In a small finger drive, a worm wheel turns this part through a slipping ring, and this part turns the output gear. Heights z are from the middle of the worm wheel's rim.

- It runs on a fixed, greased 3 mm axle between faces at z −5.95 and 3.8.
- The output gear has 34 teeth, module 0.6, 20 degree pressure angle and profile shift −0.35. It is 13.5 mm away and lies from z −5.8 to −2.5.
- The worm wheel is 11.3 mm across, and its underside at z −1.5 needs a support.
- The slipping ring fits a 5 mm diameter from z −1.5 to 2.9 and is pushed on from above. It slips at 0.3 N m.
- Ratio 34:11, turning both ways at about 10 rpm.
- 50,000 a year.

The ratio gives 11 teeth, which a standard profile would undercut. A shift of +0.35 all but avoids that, and the mating gear's −0.35 keeps the 13.5 mm centre distance.

When the ring slips, the tooth force is 0.3 N m / 3.3 mm = 91 N. On 3.3 mm of face that is roughly 150 MPa at the root, with a form factor of 0.3. The roots are rounded by 0.2 mm, and the steel is hardened because the small teeth slide under load.

A flange 8.6 mm across and 0.8 thick carries the worm wheel. It stands directly beside teeth only 8.2 mm across, so a hob would have no run-out. Metal injection moulding forms teeth, flange and the 5 mm spigot in one piece.

The spigot's tip is tapered to lead the ring on. The 3.05 mm bore is honed after hardening, so distortion does not spoil the running fit. End play is 0.15 mm at each face.

The model, in build123d:

```python
"""Pinion."""

import math
from build123d import *

DRAFT = 1  # degrees, where post() is given no other; no face of this part takes it
LEAD_IN = 0.3  # chamfer of bores, spigots and shaft ends
AXLE_BORE = 3.05
PRESSURE_ANGLE = 20
BACKLASH = 0.05
WHEEL_W = 3
RING_D = 5
WHEEL_TOP = 3.5
SPUR_MODULE = 0.6
PINION_TEETH = 11
PINION_SHIFT = 0.35
ROOT_FILLET = 0.2  # pinion and output gear are hardened, and their bores honed afterwards
GEAR_Z = -5.8
PINION_FLANGE_D = 8.6
PINION_FLANGE = 0.8
END_PLAY = 0.15


def polar(r, angle, centre=(0, 0)):
    return centre[0] + r * math.cos(math.radians(angle)), centre[1] + r * math.sin(math.radians(angle))


def tan(angle):
    return math.tan(math.radians(angle))


def outline(*steps):
    """A flat face through points; a pair (middle, end) in place of a point is an arc."""
    with BuildSketch() as sketch:
        with BuildLine():
            here = steps[0]
            for step in (*steps[1:], steps[0]):
                if isinstance(step[0], tuple):
                    ThreePointArc(here, *step)
                    here = step[1]
                elif math.dist(here, step) > 1e-6:
                    Line(here, step)
                    here = step
        make_face()
    face = sketch.face()
    return face if face.normal_at().Z > 0 else -face


def prism(face, z0, z1, draft=0.0):
    """The face raised from z0 to z1, narrowing toward z1 by the draft."""
    with BuildPart() as raised:
        extrude(face, abs(z1 - z0), dir=(0, 0, 1), taper=draft)
    solid = raised.solid()
    return Pos(0, 0, z0) * (solid if z1 > z0 else solid.mirror(Plane.XY))


def post(at, d, z0, z1, draft=DRAFT):
    """A round boss or core pin, d across at z0 and narrowing toward z1."""
    plane = Plane((at[0], at[1], z0), x_dir=(1, 0, 0), z_dir=(0, 0, z1 - z0))
    high = abs(z1 - z0)
    return Solid.make_cone(d / 2, d / 2 - high * tan(draft), high, plane) if draft else Solid.make_cylinder(d / 2, high, plane)


def lead_in(at, d, z, way):
    """The chamfer of a bore whose mouth lies at z, and which runs on up (way 1) or down (way -1)."""
    return post(at, d + 2 * LEAD_IN, z, z + way * (LEAD_IN + 0.1), 45)


def teeth(module, count, shift=0.0):
    """An involute gear's outline, one tooth on +X."""
    pitch = module * count / 2
    base, tip, root = pitch * math.cos(math.radians(PRESSURE_ANGLE)), pitch + module * (1 + shift), pitch - module * (1.25 - shift)
    involute = lambda r: math.tan(a := math.acos(min(base / r, 1))) - a
    thick = module * (math.pi / 2 + 2 * shift * tan(PRESSURE_ANGLE)) - BACKLASH
    half = lambda r: math.degrees(thick / 2 / pitch + involute(pitch) - involute(r))
    low = max(base, root)
    mid, steps = (low + tip) / 2, []
    for k in range(count):
        at = lambda r, side: polar(r, 360 * k / count + side * half(r))
        steps += [at(root, -1), at(low, -1), (at(mid, -1), at(tip, -1)), at(tip, 1), (at(mid, 1), at(low, 1)), at(root, 1)]
    with BuildSketch() as gear:
        add(outline(*steps))
        fillet([v for v in gear.vertices() if math.hypot(v.X, v.Y) < root + 0.01], ROOT_FILLET)
    face = gear.face()
    return face if face.normal_at().Z > 0 else -face


bore = AXLE_BORE

flange, top = -WHEEL_W / 2 - PINION_FLANGE, WHEEL_TOP + END_PLAY
with BuildPart() as pinion:
    add(prism(Rot(0, 0, 180 / PINION_TEETH) * teeth(SPUR_MODULE, PINION_TEETH, PINION_SHIFT), GEAR_Z, flange))
    add(post((0, 0), PINION_FLANGE_D, flange, -WHEEL_W / 2, 0))
    add(post((0, 0), RING_D, -WHEEL_W / 2, top - LEAD_IN, 0))
    add(post((0, 0), RING_D, top - LEAD_IN, top, 30))  # lead-in for the ring
    add([post((0, 0), bore, GEAR_Z - 1, top, 0), lead_in((0, 0), bore, GEAR_Z, 1)], mode=Mode.SUBTRACT)

result = pinion.part
```
